The robot charges through three copper strips in its front. Design the insulating body behind them, 200 a year.

Datum: robot axis, front -y, z = 0 at the middle strip. The strips are 1.5 mm thick and 20 mm tall, centred at z -24, 0 and 24. Their outer face follows radius 265 over 24 degrees; then they fold back along both sides of your part, 126 mm apart inside. Each end has a 5.5 mm hole at y -245 for an M5 screw, which at one end also clamps a cable lug for up to 11 A. That joint must not work loose.

Behind is a steel bracket with its face at y -236, 120 mm wide, with 3.9 mm holes at x ±32, z 0. The shell's window is 132 mm wide and runs from z -36 to 36. The dock pushes with 200 N, and its pins must not bridge two strips. Some stray UV reaches the part.

A curved insulator with holes from three sides would need a mould with slides; at 200 a year I print it in ASA, which bears UV better than ABS does.

The front follows radius 263.5, so the 1.5 mm strips finish at 265. The block is 126 mm wide and 70 mm tall, which leaves 1 mm to the window above and below. Its back lies flat on the bracket, so 200 N spread over more than 7,000 mm² and hardly press the plastic.

Two tapered ribs fill the 4 mm gaps between the strips. They stop 0.1 mm below the copper, so they part the strips without holding a pin off.

A screw that clamps on plastic loosens as the plastic creeps. Each side therefore has three 6.4 mm holes, 10 mm deep, for M5 brass inserts, and lug and strip are clamped on brass. A 6 mm hole would be 0.4 mm too small for the usual M5 insert, which would push up plastic under the strip. Two 2.8 mm pilots in the back take 3.5 mm tapping screws through the bracket.

The model, in CadQuery:

```python
"""Charging block.

z = 0 is its underside, 35 mm below the middle strip; PANEL_Z and STRIP_Z are heights above the floor.
"""

from math import cos, radians, sin, tan
import cadquery as cq

BODY_R = 265
INSERT_D, INSERT_L = 6.4, 8  # M5 heat-set insert: its hole and its length
TAPPING_PILOT = {2.9: 2.3, 3.5: 2.8}
MOUNT_R = 236
PANEL_Z = 104
PANEL_H = 70
PANEL_W = 126
STRIP_T = 1.5
STRIP_H = 20
STRIP_PITCH = 24
STRIP_ARC = 24
STRIP_SCREW_Y = -245
STRIP_Z = tuple(PANEL_Z + PANEL_H / 2 + k * STRIP_PITCH for k in (-1, 0, 1))  # minus, sense, plus
PANEL_SCREW_PITCH, PILOT_DEEP = 64, 13


def polar(r, bearing):
    return (r * sin(radians(bearing)), -r * cos(radians(bearing)))


def meridian(bearing):
    """The upright half plane at a bearing: x is the radius and y the height."""
    x, y = polar(1, bearing)
    return cq.Plane(origin=(0, 0, 0), xDir=(x, y, 0), normal=(y, -x, 0))


def panel(r, half, back, corner, height):
    """The charging panel: the body's curve, a short flat at each end, and sides that run back."""
    x, y = polar(r, STRIP_ARC / 2)
    tip = y + (half - x) * tan(radians(STRIP_ARC / 2))
    return (
        cq.Workplane("XY")
        .moveTo(-x, y)
        .threePointArc((0, -r), (x, y))
        .lineTo(half, tip)
        .lineTo(half, back)
        .lineTo(-half, back)
        .lineTo(-half, tip)
        .close()
        .extrude(height)
        .edges("|Z")
        .filter(lambda e: abs(e.Center().y - tip) < 0.01)
        .fillet(corner)
    )


face, gap = BODY_R - STRIP_T, STRIP_PITCH - STRIP_H
block = panel(face, PANEL_W / 2, -MOUNT_R, STRIP_T, PANEL_H)

# ribs between the strips
root = face - 0.1
crest = root + STRIP_T
for strip_z in STRIP_Z[:2]:
    z = strip_z - PANEL_Z + STRIP_PITCH / 2
    rib = (
        cq.Workplane(meridian(1 - STRIP_ARC / 2))
        .polyline([
            (root, z - gap / 2),
            (crest, z - gap / 2 + STRIP_T),
            (crest, z + gap / 2 - STRIP_T),
            (root, z + gap / 2),
        ])
        .close()
        .revolve(STRIP_ARC - 2, (0, 0), (0, 1))
    )
    block = block.union(rib)

# lug and strip are clamped on brass, not on plastic
inserts = (
    cq.Workplane("YZ", origin=(PANEL_W / 2, 0, 0))
    .pushPoints([(STRIP_SCREW_Y, z - PANEL_Z) for z in STRIP_Z])
    .circle(INSERT_D / 2)
    .extrude(-(INSERT_L + 2))
)
block = block.cut(inserts).cut(inserts.mirror("YZ"))

pilots = (
    cq.Workplane("XZ", origin=(0, -MOUNT_R, PANEL_H / 2))
    .pushPoints([(-PANEL_SCREW_PITCH / 2, 0), (PANEL_SCREW_PITCH / 2, 0)])
    .circle(TAPPING_PILOT[3.5] / 2)
    .extrude(PILOT_DEEP)
)
block = block.cut(pilots)

result = block
```
